- Joins a hand lever's crank to a slide, turning a 90° swing into a straight push.
- Crank pin: Ø6, 19 mm from the lever's pivot. Slide pin: a Ø6 shoulder, 2.3 mm long under its head. The pins stay 50 mm apart.
- The lever's hub, 12 mm in radius, turns at the same height as the link. At the open end of the swing, the line between the pins passes 18.2 mm from the pivot.
- If the slide jams near the open end, a 30 N hand 122 mm from the pivot gives 30 × 122 / 18.2, about 200 N, push or pull.
- Near the closed end the same hand gives far more, as the pins come in line with the pivot 6° before the stop. At the stop, and 12° before it, their line passes 2.74 mm from the pivot: 30 × 122 / 2.74, about 1,340 N.
- Dry, indoors, moved a few times a month.
- 3,000 a year.

A flat strip with two holes does this job, so I cut it by laser from 2 mm stainless 304 and deburr it. That thickness leaves 0.3 mm of play under the shoulder screw's head, so the link turns freely when the screw is tight.

The holes are 6.2 mm for 6 mm pins and lie 50 mm apart. The hub sets the width. At 12 mm wide, the link's edge passes 18.2 − 6 = 12.2 mm from the pivot, just outside the hub's 12 mm. A 13 mm link would rub. The ends are round about the holes, so they keep the same distance as the crank turns.

The hardest load comes from a slide that jams near the closed end. Beside a hole, (12 − 6.2) × 2 = 11.6 mm² carries 1,340 N at 116 MPa, against a yield strength of about 210 MPa, and buckling over 50 mm would take several thousand newtons.

With the pins right in line with the pivot the force can climb further, limited only by how far the parts give. Pulled, the link starts to stretch at 11.6 × 210, about 2,400 N. Pushed, as it is when the lever closes, its holes start to go oval at 6 × 2 × 210, about 2,500 N. So on the first machine, block the slide 1 mm short of closed and press the lever with 30 N. Repeat with the block 0.05 mm nearer to closed each time, until the lever swings home, and check that the holes are still round and 50 mm apart.

CAD program (build123d, mm):

```python
"""Link."""

from math import radians, tan
from build123d import *

Z = Vector(0, 0, 1)
CUT = Mode.SUBTRACT
STAND = (Align.CENTER, Align.CENTER, Align.MIN)
LINK = 50
SLIDE_T = 2


def on(points, way=Z):
    return Locations(*[Plane(p, z_dir=way).location for p in points])


def peg(points, way, d, length, draft=0, mode=Mode.ADD):
    with on(points, way):
        if draft:
            Cone(d / 2, d / 2 - length * tan(radians(draft)), length, align=STAND, mode=mode)
        else:
            Cylinder(d / 2, length, align=STAND, mode=mode)


def bore(points, way, d, depth, draft=0):
    peg(points, way, d, depth, draft, CUT)


with BuildPart() as part:
    with BuildSketch(), Locations((LINK / 2, 0)):
        SlotCenterToCenter(LINK, 12)
    extrude(amount=SLIDE_T)
    bore([(0, 0, 0), (LINK, 0, 0)], Z, 6.2, SLIDE_T)

result = part.part
```
